- Carries both lift rails of a wafer robot. Datum: centre line, rail seat, foot; x right, y rear, z up.
- Rails: 15 mm wide, 470 long, at x ±55; M4 screws every 60 mm from z 31 to 451. They must lie parallel.
- Base below: M6 screws at x ±24 and ±68, y 8; 5 mm dowels at x ±42.
- Top plate at z 483: M5 screws at the same places; dowels at x ±50. An M8 eyebolt comes through at x 0, y 6.5.
- Rear cover: inner face at y 16, M3 screws at (±75, z 45).
- Fan: 60 mm square, 25 thick, M4 on a 50 mm square, centred at z 60, blowing rearward. The carriage passes at y −28.
- Load: 26 kg on the turning axis, 107.5 mm ahead: 27 N m, roughly doubled (estimate) with arms stretched forward.
- Robot 50 kg at most; 300 a year.

Straight rails decide this part. Their seats, the datum land and the fan's seat are milled in one set-up from 6061 plate, 166 × 18 mm overall. Between the rails a land stands 2 mm proud, and its edges at x ±47.5 are what both rails are pushed against.

Three windows of 74 × 105 mm take out about 410 cm³, or 1.1 kg, and leave 46 mm of full section under each rail. It then weighs about 2.4 kg; in steel, 7.

The fan with its screw heads is 29 mm deep, but the carriage passes 28 mm from the rail seat. I sink the fan 10 mm into the plate, which leaves 9 mm of air over the heads and 6 mm of metal for its threads.

Dowels lie at ±42 mm below and ±50 mm above, so the part fits only one way up. A 9 mm relief in the top end lets the eyebolt screw down fully.

The part in build123d (millimetres):

```python
"""Upright. The rails' seat is y = 0; the land between them is their datum edge."""

from build123d import *

PIN_GRIP = 0.02
DOWEL_D, DOWEL_L, DOWEL_SUNK = 5, 16, 9  # ISO 2338
SHEET = 1.5
PITCH = {2: 0.4, 2.5: 0.45, 3: 0.5, 4: 0.7, 5: 0.8, 6: 1, 8: 1.25}
CLEAR = {2: 2.4, 2.5: 2.9, 3: 3.4, 4: 4.5, 5: 5.5, 6: 6.6, 8: 9}


def grid(xs, ys):
    return [(x, y) for x in xs for y in ys]


def both(*sizes):
    return [side * size for size in sizes for side in (-1, 1)]


WIDTH = 250
HEIGHT = 510
HALF = WIDTH / 2
INSIDE = HALF - SHEET
BASE_T = 15
TOP_T = 12
TOP_Z = HEIGHT - TOP_T
FRAME_H = TOP_Z - BASE_T
EYES = grid([0], both(114))
EYE_RELIEF = 6
COVER_SCREW_X = 75
COVER_LOW_Z = 60
UPRIGHT_W, UPRIGHT_T, UPRIGHT_LAND = 166, 16, 2
UPRIGHT_Y = INSIDE - UPRIGHT_T
UPRIGHT_SCREWS = grid(both(24, 68), [INSIDE - UPRIGHT_T / 2])
BASE_DOWELS, TOP_DOWELS = (grid(both(x), [INSIDE - UPRIGHT_T / 2]) for x in (42, 50))  # so that the upright fits one way up only
WINDOW_W, WINDOW_H, WINDOW_Z = 74, 105, [160, 280, 400]
FAN_Z = 75
FAN_SINK = 10
FAN_SIZE = 60
FAN_BORE = 57
FAN_HOLES = grid(both(25), both(25))
FAN_CORNER = 4
RAIL_X = 55
RAIL_W = 15
RAIL_Z = 256
RAIL_HOLES = both(30, 90, 150, 210)
RUN_GAP = 0.5  # all round the fan, in its pocket
UP = (0, 0, 0)
DOWN = (180, 0, 0)
FRONT = (90, 0, 0)
REAR = (-90, 0, 0)
UNDER = (Align.CENTER, Align.CENTER, Align.MAX)
CUT = Mode.SUBTRACT


def spots(points, level, way=UP):
    """Places on the face at level that looks that way; points are its two other coordinates."""
    axis = 2 if way in (UP, DOWN) else 1 if way in (FRONT, REAR) else 0
    return [Location((*p[:axis], level, *p[axis:]), way) for p in points]


def on(frames, places):
    return [frame * place for frame in frames for place in places]


def drill(places, d, depth, point=False):
    with Locations(*places):
        Cylinder(d / 2, depth, align=UNDER, mode=CUT)
        if point:
            with Locations((0, 0, -depth)):
                Cone(0, d / 2, 0.3 * d, align=UNDER, mode=CUT)


def tap(places, m, depth):
    """A blind thread, its core drilled two pitches further."""
    drill(places, m - PITCH[m], depth + 2 * PITCH[m], point=True)
    drill(places, m, depth)


def dowel_seat(places, d=DOWEL_D, length=DOWEL_L, sunk=DOWEL_SUNK):
    """Reamed for the pressed end of a dowel."""
    drill(places, d - PIN_GRIP, sunk + 1, point=True)


def dowel_hole(places, d=DOWEL_D, length=DOWEL_L, sunk=DOWEL_SUNK):
    """Reamed for its free end."""
    drill(places, d + PIN_GRIP, length - sunk + 1, point=True)


def block(xs, ys, zs, mode=Mode.ADD):
    with Locations((sum(xs) / 2, sum(ys) / 2, sum(zs) / 2)):
        Box(xs[1] - xs[0], ys[1] - ys[0], zs[1] - zs[0], mode=mode)


def panel(xs, ys, radius):
    with BuildSketch() as shape:
        with Locations((sum(xs) / 2, sum(ys) / 2)):
            RectangleRounded(xs[1] - xs[0], ys[1] - ys[0], radius)
    return shape.sketch


FAN = Location((0, UPRIGHT_Y + FAN_SINK, FAN_Z), FRONT)
FAN_SEAT = Pos(0, -UPRIGHT_Y, -BASE_T) * FAN


def fan_outline(play=0):
    return panel(both(FAN_SIZE / 2 + play), both(FAN_SIZE / 2 + play), FAN_CORNER + play)


ends, foot, head = ([(x, y - UPRIGHT_Y) for x, y in points] for points in (UPRIGHT_SCREWS, BASE_DOWELS, TOP_DOWELS))
with BuildPart() as upright:
    block(both(UPRIGHT_W / 2), (0, UPRIGHT_T), (0, FRAME_H))
    block(both(RAIL_X - RAIL_W / 2), (-UPRIGHT_LAND, 0), (0, FRAME_H))
    with BuildSketch(Plane.XZ):
        with Locations(*grid([0], WINDOW_Z)):
            RectangleRounded(WINDOW_W, WINDOW_H, 12)
    extrude(amount=UPRIGHT_T, both=True, mode=CUT)
    tap(spots(grid(both(RAIL_X), [RAIL_Z - BASE_T + z for z in RAIL_HOLES]), 0, FRONT), 4, 9)
    tap(spots(ends, 0, DOWN), 6, 15)
    tap(spots(ends, FRAME_H), 5, 12)
    dowel_hole(spots(foot, 0, DOWN))
    dowel_seat(spots(head, FRAME_H))
    tap(spots(grid(both(COVER_SCREW_X), [COVER_LOW_Z - BASE_T]), UPRIGHT_T, REAR), 3, 8)
    drill(spots([(0, EYES[1][1] - UPRIGHT_Y)], FRAME_H), CLEAR[8], EYE_RELIEF, point=True)  # a DIN 580 eyebolt's shank passes the top plate
    # the fan blows out through the rear cover, more than the 24 m3/h of air that the robot's lift tube displaces as it sinks with the carriage
    extrude(FAN_SEAT * fan_outline(RUN_GAP), FAN_SINK + UPRIGHT_LAND, mode=CUT)
    drill([FAN_SEAT], FAN_BORE, UPRIGHT_T)
    drill(on([FAN_SEAT], spots(FAN_HOLES, 0)), 4, UPRIGHT_T)

result = upright.part
```
